- Needed: 100,000 a year, as the bright badge on top of a ball-shaped toy aircraft. It also lets a finger work the start and stop switch.
- Datum: centre of the 85 mm ball, Z up. The outer face follows the ball.
- Shell: a round recess, 29 mm across, with a seat on a 41.53 mm radius. The seat is open inside a 9.8 mm radius. Four 1.85 mm holes at a 12.6 mm radius, 90° apart, open down to Z 37.1.
- Button, a separate grey piece: head 6.4 mm across, seated at Z 41.2; stem 2 mm, ending at Z 38.5.
- Switch below: its top is at Z 38.2, and it needs 1.6 N over 0.25 mm. Its housing reaches Z 36.7.
- The button must move 0.55 mm down and return by itself. No loose spring, please.

A return spring would be one more piece, so the disc is its own spring. A horseshoe slot, 0.6 mm wide, frees a tongue that carries the button; the rim stays fixed. The tongue's neck is 5.6 mm wide, and the slot's ends are round so that no crack starts there. The 0.55 mm stroke is small for a tongue of this length, but its force and life are to be tested.

ABS, injection moulded, takes silver paint and solvent cement. The wall is 0.95 mm, which brings the face flush with the ball. Four 1.6 mm pegs drop into the shell's holes with 0.25 mm to spare for cement, and they also stop the disc turning.

In the middle a cup takes the button's head with 0.1 mm all round. Below it a boss guides the stem down to Z 39, which leaves 0.8 mm over the switch's top, more than the stroke. Everything points along Z, so a plain two-part mould makes it.

The part in FreeCAD (millimetres):

```python
"""Top disc."""

import math

import FreeCAD as App
import Part
from FreeCAD import Vector


def sin(degrees):
    return math.sin(math.radians(degrees))


def cos(degrees):
    return math.cos(math.radians(degrees))


def polar(radius, degrees):
    return radius * cos(degrees), radius * sin(degrees)


BALL_R = 42.5
NOSE_TURN = 45
HINGE_CIRCLE = 39.7  # from the ball's centre to each hinge
HINGE_FROM_TOP = 38  # degrees down the body's sphere
SEAM_Z = HINGE_CIRCLE * cos(HINGE_FROM_TOP)  # the shells part at the height of the hinges
ARM_ANGLES = [90 * k - NOSE_TURN for k in range(4)]
DISC_R = 14.35
DISC_T = 0.95
PEG_R = 12.6
PEG_D = 1.6
PEG_END = 37.4
HORSESHOE_R, HORSESHOE_W, HORSESHOE_NECK, HORSESHOE_END = 5.2, 0.6, 3.1, 6.5
HORSESHOE_FILLET = 1.5
BUTTON_R = 3.2
BUTTON_SEAT = 41.2
STEM_HOLE = 2.15
STEM_BOSS_Z = 39.0


def ball(radius):
    """A sphere whose seam and poles lie clear of the disc."""
    sphere = Part.makeSphere(radius)
    sphere.rotate(Vector(0, 0, 0), Vector(1, 0, 0), 90)
    sphere.rotate(Vector(0, 0, 0), Vector(0, 1, 0), 90)
    return sphere


def post(at, d, z0, z1, taper):
    """A boss or core pin of diameter d at z1 that thickens toward z0."""
    height = abs(z1 - z0)
    base = Vector(*at, z0)
    direction = Vector(0, 0, z1 - z0)
    if taper:
        root = d / 2 + height * sin(taper) / cos(taper)
        return Part.makeCone(root, d / 2, height, base, direction)
    return Part.makeCylinder(d / 2, height, base, direction)


def spherical_ring(outer, inner, r1):
    """Between two spheres, out to r1 off the centre line."""
    shell = ball(outer).cut(ball(inner))
    return shell.common(post((0, 0), 2 * r1, SEAM_Z, BALL_R + 3, 0))


def peg_places():
    return [polar(PEG_R, angle) for angle in ARM_ANGLES]


def under_dome(x, y, inset):
    return math.sqrt((BALL_R - inset) ** 2 - x * x - y * y)


def arc(a, b, c):
    return Part.Arc(a, b, c).toShape()


def horseshoe(grow, z):
    """The button's tongue, wider by grow, from its right end round to its left."""
    radius = HORSESHOE_R + grow
    neck = HORSESHOE_NECK + grow
    # centre of the fillet between the round and the neck
    reach = HORSESHOE_R + HORSESHOE_FILLET
    angle = math.degrees(math.acos((HORSESHOE_NECK + HORSESHOE_FILLET) / reach))
    cx, cy = polar(reach, angle)
    tx, ty = polar(radius, angle)
    dx, dy = polar(HORSESHOE_FILLET - grow, angle / 2)

    def side_line(side):
        return Part.LineSegment(Vector(side * neck, HORSESHOE_END, z), Vector(side * neck, cy, z)).toShape()

    def side_fillet(side):
        return arc(Vector(side * neck, cy, z),
                   Vector(side * (cx - dx), cy - dy, z),
                   Vector(side * tx, ty, z))

    bow = arc(Vector(tx, ty, z), Vector(0, -radius, z), Vector(-tx, ty, z))
    return [side_line(1), side_fillet(1), bow, side_fillet(-1), side_line(-1)]


def horseshoe_slot():
    z = BALL_R - 3
    w = HORSESHOE_W / 2

    def round_end(side):
        return arc(Vector(side * (HORSESHOE_NECK + w), HORSESHOE_END, z),
                   Vector(side * HORSESHOE_NECK, HORSESHOE_END + w, z),
                   Vector(side * (HORSESHOE_NECK - w), HORSESHOE_END, z))

    outer = horseshoe(w, z)
    inner = horseshoe(-w, z)
    wire = Part.Wire(outer + [round_end(-1)] + inner[::-1] + [round_end(1)])
    return Part.Face(wire).extrude(Vector(0, 0, 4))


def make_top_disc():
    disc = spherical_ring(BALL_R, BALL_R - DISC_T, DISC_R)
    disc = disc.multiFuse([
        post((0, 0), 2 * (BUTTON_R + DISC_T), BALL_R - DISC_T + 0.1, BUTTON_SEAT - DISC_T, 3),  # cup and boss for the button
        post((0, 0), STEM_HOLE + 2 * DISC_T, BUTTON_SEAT, STEM_BOSS_Z, 1),
    ]).removeSplitter()
    disc = disc.cut(post((0, 0), 2 * BUTTON_R + 0.2, BALL_R + 1, BUTTON_SEAT, 1))
    disc = disc.cut(post((0, 0), STEM_HOLE, BALL_R, STEM_BOSS_Z, 0))
    pegs = [post((x, y), PEG_D, under_dome(x, y, DISC_T / 2), PEG_END, 0) for x, y in peg_places()]
    disc = disc.multiFuse(pegs).removeSplitter()
    peg_ends = [e for e in disc.Edges if abs(e.CenterOfMass.z - PEG_END) < 0.01]
    disc = disc.makeChamfer(0.3, peg_ends)
    return disc.cut(horseshoe_slot())


result = make_top_disc()
Part.show(result)
```
